On the left wing of a small aircraft, the aileron is made in two halves; this one, the inner, carries the drive. Measured outward from the centreline in mm, its wing opening starts at 552, a hinge rib 3 thick stands at 870, and the outer half joins on there, lined up by a 2 x 12 dowel 22 behind the hinge. A 3 mm rod is the hinge, running in bought bushes 4.5 across and 3 long. The wing is 11.7 thick at the hinge near 552 and 9.6 at 870, with 54 and 47 from hinge to trailing edge. A pushrod's M2 ball stud attaches at 790, 14 below the hinge. Air loads ask 0.11 N m, a stalled servo gives 0.55 N m, and travel is 20° each way. The wing hardly grows with heat, but surfaces reach 70 °C. Make 100 a year.

A hollow, tapered body with a lever and bearing seats in one piece is work for nylon powder printing in PA12. Walls are 0.8 mm.

The half runs from 554.5 to 870. Nylon over 316 mm grows 316 x 0.0001 x 50 K = 1.6 mm, so 2.5 mm is left free at the inner end and the middle hinge locates it. There the nose is notched 2 mm to clear the rib.

Around the hinge the end walls are 7 mm thick, or 5 mm behind the notch, and hold the bushes in 4.8 mm seats. Between them the bore opens to 5 mm, so only the ends guide the rod.

The horn is 3 mm thick and grows out of a 5 mm rib. A stalled servo pulls 0.55 / 0.014 = 39 N, which bends the horn's root with about 4 MPa in its plane. The ribs stop 22 mm behind the hinge, so powder can run past them to a 4.2 mm outlet in the joint face.

CAD program (FreeCAD, mm):

```python
"""Left inner aileron."""

import math
import FreeCAD as App
import Part
from FreeCAD import Vector

SKIN = 0.5
THIN = 0.8  # sintered control surfaces
PLY = 3
SEAT = 0.3  # across a bonded seat in a sintered piece
FLAP_GAP = 2.5  # at each end of ailerons and elevator: their nylon grows from the middle hinge in the heat, and the carbon spars do not
LEAD_IN = 0.5  # chamfers of bores and ends
FAR = 2000  # beyond everything
# Root and tip of the wing: span, leading edge along the chord, rise of the chord line, chord, thickness as a share of the chord
WING = ((405, 0, 0, 290, 0.095), (1200, 56, 33, 192, 0.08))
CAMBER = 0.02  # share of the chord
HINGE = 0.8  # share of the chord
AILERON_Y = 552
KNOTS = (0.35, 0.92)  # ends of the aerofoil's aft pair of arcs, as shares of the chord
OUTER_RIB_Y = (550, 710, 870, 1030)
HINGE_D, HINGE_BORE, DOWEL_AFT = 3, 3.4, 22  # hinge rods, and the dowel between two halves
BUSH_D = 4.5
BUSH_L = 3
BUSH_IN, KNUCKLE = 0.5, 7  # a bush's depth in a control surface's end, and that end's wall
ARM = 14
ARM_T = 2
HORN_T = 3
AILERON_SERVO = (790, 8.4)


def slab(xs, ys, zs, at=App.Placement()):
    """A box between the given limits."""
    size = [b - a for a, b in (xs, ys, zs)]
    box = Part.makeBox(*size, Vector(xs[0], ys[0], zs[0]))
    return box.transformed(at.toMatrix())


def rod(start, end, d, at=App.Placement()):
    """A cylinder from one point to another."""
    way = Vector(end) - Vector(start)
    return Part.makeCylinder(d / 2, way.Length, Vector(start), way).transformed(at.toMatrix())


def mouth(point, inward, d, size=LEAD_IN, at=App.Placement()):
    """The lead-in chamfer of a bore."""
    start = Vector(point) - Vector(inward) * size
    cone = Part.makeCone(d / 2 + 2 * size, d / 2 - size, 3 * size, start, Vector(inward))
    return cone.transformed(at.toMatrix())


def about(middle, size):
    return middle - size / 2, middle + size / 2


ALL = (-FAR, FAR)


def height(chord, thick, side):
    """Height of the upper (1) or lower (-1) side of a NACA four-digit section at the hinge, on tangent arcs."""

    def point(s):
        mean = CAMBER * (0.8 * s - s * s) / 0.16 if s < 0.4 else CAMBER * (0.2 + 0.8 * s - s * s) / 0.36
        half = 5 * thick * (0.2969 * s**0.5 - 0.126 * s - 0.3516 * s**2 + 0.2843 * s**3 - 0.1036 * s**4)
        return complex(chord * s, chord * (mean + side * half) + side * SKIN * s)

    def unit(v):
        return v / abs(v)

    (a, p), (b, q) = [(point(s), unit(point(s + 1e-4) - point(s - 1e-4))) for s in KNOTS]
    along, spread = ((b - a) * (p + q).conjugate()).real, abs(p - q) ** 2
    arm = (math.sqrt(along**2 + spread * abs(b - a) ** 2) - along) / spread
    joint, way = (a + b + arm * (p - q)) / 2, unit(b - a - arm * (p + q))
    # The hinge lies on the second arc of the pair
    turn = q / way
    middle = (joint + b) / 2 - 0.5j * (b - joint) * math.tan(math.atan2(turn.imag, turn.real) / 4)
    circle = Part.Circle(*(Vector(v.real, v.imag, 0) for v in (joint, middle, b)))
    centre = circle.Center
    rise = math.sqrt(circle.Radius**2 - (HINGE * chord - centre.x) ** 2)
    return centre.y + math.copysign(rise, middle.imag - centre.y)


def share(span):
    """How far out a section lies: 0 at the root, 1 at the tip."""
    return (span - WING[0][0]) / (WING[1][0] - WING[0][0])


def hinge(span):
    """A point of the hinge's axis, and the radius of the control surface's nose there."""
    ends = []
    for _, lead, rise, chord, thick in WING:
        upper, lower = height(chord, thick, 1), height(chord, thick, -1)
        ends.append((lead + HINGE * chord, rise + (upper + lower) / 2, (upper - lower) / 2))
    u, w, radius = (a + (b - a) * share(span) for a, b in zip(*ends))
    return Vector(u, span, w), radius


def trailing_edge(span):
    """The middle of the trailing edge."""
    root, tip = (Vector(lead + chord, y, rise) for y, lead, rise, chord, _ in WING)
    return root + (tip - root) * share(span)


def hinge_at(span):
    """The frame on the hinge: Y along its axis, X aft."""
    origin = hinge(span)[0]
    axis = (hinge(span + 1)[0] - origin).normalize()
    aft = axis.cross(Vector(0, 0, 1)).normalize()
    return App.Placement(origin, App.Rotation(aft, axis, aft.cross(axis), "YXZ"))


def flap_body(spans, inset=0):
    """A control surface between two spans: a conical nose on the hinge, and straight sides to the trailing edge."""
    frame, length = hinge_at(spans[0]), (hinge(spans[1])[0] - hinge(spans[0])[0]).Length
    r0, r1 = (hinge(span)[1] - inset for span in spans)
    e0, e1 = (frame.inverse().multVec(trailing_edge(span)) for span in spans)
    taper, droop = math.asin((r0 + inset - SKIN) / e0.x), math.atan2(e0.z, e0.x)
    sections = []
    for y in (-40, length + 40):
        radius = r0 + (r1 - r0) * y / length
        edge = e0 + (e1 - e0) * ((y - e0.y) / (e1.y - e0.y))
        edge = edge - Vector(math.cos(droop), 0, math.sin(droop)) * (inset * edge.x / (radius + inset - SKIN))
        nose = [Vector(-radius * math.cos(a), y, -radius * math.sin(a))
                for a in (droop + k * (math.pi / 2 + taper) for k in (-1, 0, 1))]
        sides = Part.makePolygon([nose[2], edge - Vector(0, 0, SKIN), edge + Vector(0, 0, SKIN), nose[0]])
        sections.append(Part.Wire([Part.Arc(*nose).toShape()] + sides.Edges))
    body = Part.makeLoft(sections, True, True).transformed(frame.toMatrix())
    return body.common(slab(ALL, spans, ALL))


def horn(span):
    y = ARM_T / 2
    corners = [(2, -2.5), (-3, 1.5 - ARM), (2.8, -1.8 - ARM), (17, -2)]
    outline = Part.makePolygon([Vector(x, y, z) for x, z in corners + corners[:1]])
    lever = Part.Face(outline).extrude(Vector(0, -HORN_T, 0))
    lever = lever.fuse(rod((0, y, -ARM), (0, y - HORN_T, -ARM), 2 * 3.4)).removeSplitter()
    lever = lever.cut(rod((0, y + 1, -ARM), (0, y - HORN_T - 1, -ARM), 2 * 1.05))
    return lever.transformed(hinge_at(span).toMatrix())


def bush_places(spans, notched):
    """The middles of a control surface's two bushes, each with Y pointing out of its end; the end at the middle hinge is notched."""
    places = []
    for span, angle in zip(spans, (180, 0)):
        turn = App.Placement(Vector(), App.Rotation(Vector(0, 0, 1), angle))
        depth = BUSH_IN + BUSH_L / 2 + (PLY + 1) / 2 * (span == notched)
        places.append(hinge_at(span) * turn * App.Placement(Vector(0, -depth, 0), App.Rotation()))
    return places


def flap(spans, ribs, horn_span):
    """A hollow control surface with end walls, and ribs through which the powder runs out. Only its ends guide the rod."""
    at, length = hinge_at(spans[0]), (hinge(spans[1])[0] - hinge(spans[0])[0]).Length
    room = flap_body((spans[0] + 4, spans[1] - 4), THIN)
    for span in ribs:
        room = room.cut(slab((-20, 22), about(0, HORN_T + 2 if span == horn_span else 1), (-20, 20), hinge_at(span)))
    for end in (0, length):
        room = room.cut(slab((-20, BUSH_D), about(end, 2 * KNUCKLE), (-20, 20), at))
    surface = flap_body(spans).cut(room)
    surface = surface.fuse(horn(horn_span)).removeSplitter()
    surface = surface.cut(rod((0, -10, 0), (0, length + 10, 0), HINGE_BORE, at))
    surface = surface.cut(rod((0, KNUCKLE + 1, 0), (0, length - KNUCKLE - 1, 0), HINGE_D + 2, at))
    for end, inward in ((KNUCKLE, -1), (length - KNUCKLE, 1)):
        surface = surface.cut(mouth((0, end, 0), (0, inward, 0), HINGE_BORE, at=at))
    return surface


def flap_half(spans, joint, ribs, horn_span):
    # Long control surfaces are sintered in two halves that meet at the middle hinge
    centre, radius = hinge(joint)
    half = flap(spans, ribs, horn_span)
    half = half.cut(slab((-20, radius + 1), about(0, PLY + 1), (-20, 20), hinge_at(joint)))
    for at in bush_places(spans, joint):
        half = half.cut(rod((0, -BUSH_L / 2, 0), (0, KNUCKLE, 0), BUSH_D + SEAT, at))
    # The dowel that lines up the halves runs along the span
    aft = (trailing_edge(joint) - centre).normalize()
    dowel = centre + aft * DOWEL_AFT
    outlet = dowel - aft * 10
    reach = Vector(0, 7, 0)
    half = half.cut(rod(dowel - reach, dowel + reach, 2 + SEAT))
    half = half.cut(rod(outlet - reach, outlet + reach, 4.2))  # powder outlet
    return half.removeSplitter()


MID_HINGE_Y = OUTER_RIB_Y[2]
INNER_AILERON_Y = (AILERON_Y + FLAP_GAP, MID_HINGE_Y)

piece = flap_half(INNER_AILERON_Y, MID_HINGE_Y, (670, AILERON_SERVO[0]), AILERON_SERVO[0])

result = piece.mirror(Vector(0, 0, 0), Vector(0, 1, 0))
Part.show(result)
```
